Design the earth terminal for the die-cast aluminium case of a small mains gear motor, built into a pellet stove.

- It connects the stove's earth wire to the case and carries fault current until the stove's fuse blows.
- Datum: the axis of an M4 thread in a faced pad, 8 mm across, on the back of the case.
- An M4 pan-head screw, its head 8 mm across, clamps the part under a lock washer 7 mm across and 1 mm thick.
- The wire's insulated receptacle takes a 6.3 x 0.8 mm tab (IEC 61210). It is pushed on from behind, parallel to the screw. Allow 100 N either way.
- Beside the pad, 4.2 mm from the axis, is the straight edge of a nylon ledge, 8 mm long and 1.5 mm high.
- An M5 bracket screw may come through the case 10 mm above the axis.
- Surroundings: air up to 50 °C, with pellet dust.
- 60,000 are needed a year.

The wire arrives parallel to the screw, so the part is an angle: a flat lug under the screw and a blade standing up from it. Both are one piece of 0.8 mm brass C260, blanked and bent. It is tinned, because bare brass would corrode the aluminium pad faster in damp air.

The lug is 8 mm wide with a 4.3 mm hole. Its straight side lies 0.2 mm from the nylon ledge, so it can turn only a few degrees as the screw is tightened.

The bend has an inside radius of 0.8 mm and starts 4.5 mm from the axis. That leaves 1.3 mm between screw head and blade. The head rises 1.8 mm past the blade's root, so the insulated receptacle's fit beside it is to be tested. At 100 N of pull, the lug bends at the washer's edge with 100 x 2.2/(8 x 0.8²/6) = 258 MPa, which half-hard strip can take.

The blade stands below the screw, away from the M5 screw's end. It is 8 mm long above an 8 mm wide shoulder, with a 1.7 mm detent hole and a chamfered tip.

CAD program (CadQuery, mm):

```python
"""Earth tab."""

import cadquery as cq


def both_sides(half):
    return half + [(-x, y) for x, y in reversed(half)]


WASHER = (4.3, 8, 0.5)
TAB_W, TAB_T, TAB_L, TAB_LEAD, DETENT_D, DETENT_AT = 6.3, 0.8, 8, 1, 1.7, 4.5  # 6.3 x 0.8 tab to IEC 61210
SHOULDER_H = 1.5
LUG_D, LUG_REACH, LUG_R = 8, 4.5, 1


def blade(root):
    """Half the outline of a quick-connect blade that begins at that Y."""
    return [(TAB_W / 2, root), (TAB_W / 2, root + TAB_L - TAB_LEAD), (TAB_W / 2 - TAB_LEAD, root + TAB_L)]


high = 2 * TAB_T
root = high + SHOULDER_H

lug = (
    cq.Workplane("XY")
    .box(LUG_D / 2 + LUG_REACH, LUG_D, TAB_T, centered=(False, True, False))
    .translate((-LUG_D / 2, 0, 0))
    .edges("|Z and <X")
    .fillet(LUG_R)
    .faces("<Z")
    .workplane(origin=(0, 0, 0))
    .hole(WASHER[0])
)
bend = (
    cq.Workplane("YZ", origin=(LUG_REACH, 0, 0))
    .moveTo(0, TAB_T / 2)
    .rect(LUG_D, TAB_T)
    .revolve(90, (0, high), (-1, high))
)
upright = (
    cq.Workplane("YZ", origin=(LUG_REACH + TAB_T, 0, 0))
    .polyline(both_sides([(LUG_D / 2, high), (LUG_D / 2, root), *blade(root)]))
    .close()
    .moveTo(0, root + TAB_L - DETENT_AT)
    .circle(DETENT_D / 2)
    .extrude(TAB_T)
)

result = lug.union(bend).union(upright)
```
